- The column of a robot arm stands on a table plate. Two lugs below the table hang on a level 30 mm pin. This part joins table and lugs along each side.
- Datum: the pin's axis, at the middle between the lugs.
- The lugs' inner faces are at ±86 mm along the pin; each lug is 20 mm thick. The table's underside is 56 mm above the axis.
- The column above is 80 mm wide across the pin, with 5 mm walls.
- The arm's tilting moment, 4.4 kN m along the pin, loads one lug up and the other down.
- A turntable lies 37 mm below the axis, and the foot rolls 15° each way over it.
- Welded, painted, in salt spray. Four a year.

The tilting moment reaches the lugs as a couple. Their centres are 192 mm apart, so each takes 23 kN, one up and one down. The table alone would have to bend to pass this on. A side plate works as the web of a short beam instead.

I choose 6 mm S355, 172 mm long to fill the gap between the lugs, and 71 mm high. Two plates share the shear: 23,000 N / (2 × 6 × 71 mm²) = 27 MPa. Their outer faces are flush with the column, so each web lies straight under a column wall.

The lower edge ends 15 mm below the pin's axis. With the foot rolled 15°, the corner drops to 25 mm and still clears the turntable by 12 mm. The plate is a plain rectangle, laser-cut with the other plates of the foot.

CAD program (CadQuery, mm):

```python
"""Foot side, drawn flat: x along the pin from the middle between the lugs, y up from the pin's axis, z through the plate from one face."""

import cadquery as cq

ROLL_Z = 1522
ROLL_LUG_T = 20
ROLL_LUG_X = 108
ROLL_BOSS = (46, 2)
FOOT_OUTSIDE = ROLL_LUG_X - ROLL_BOSS[1]
FOOT_INSIDE = FOOT_OUTSIDE - ROLL_LUG_T
TABLE_Z = 1578
FOOT_SIDE_T = 6

result = (
    cq.Workplane("XY")
    .moveTo(-FOOT_INSIDE, -15)
    .lineTo(FOOT_INSIDE, -15)
    .lineTo(FOOT_INSIDE, TABLE_Z - ROLL_Z)
    .lineTo(-FOOT_INSIDE, TABLE_Z - ROLL_Z)
    .close()
    .extrude(FOOT_SIDE_T)
)
```
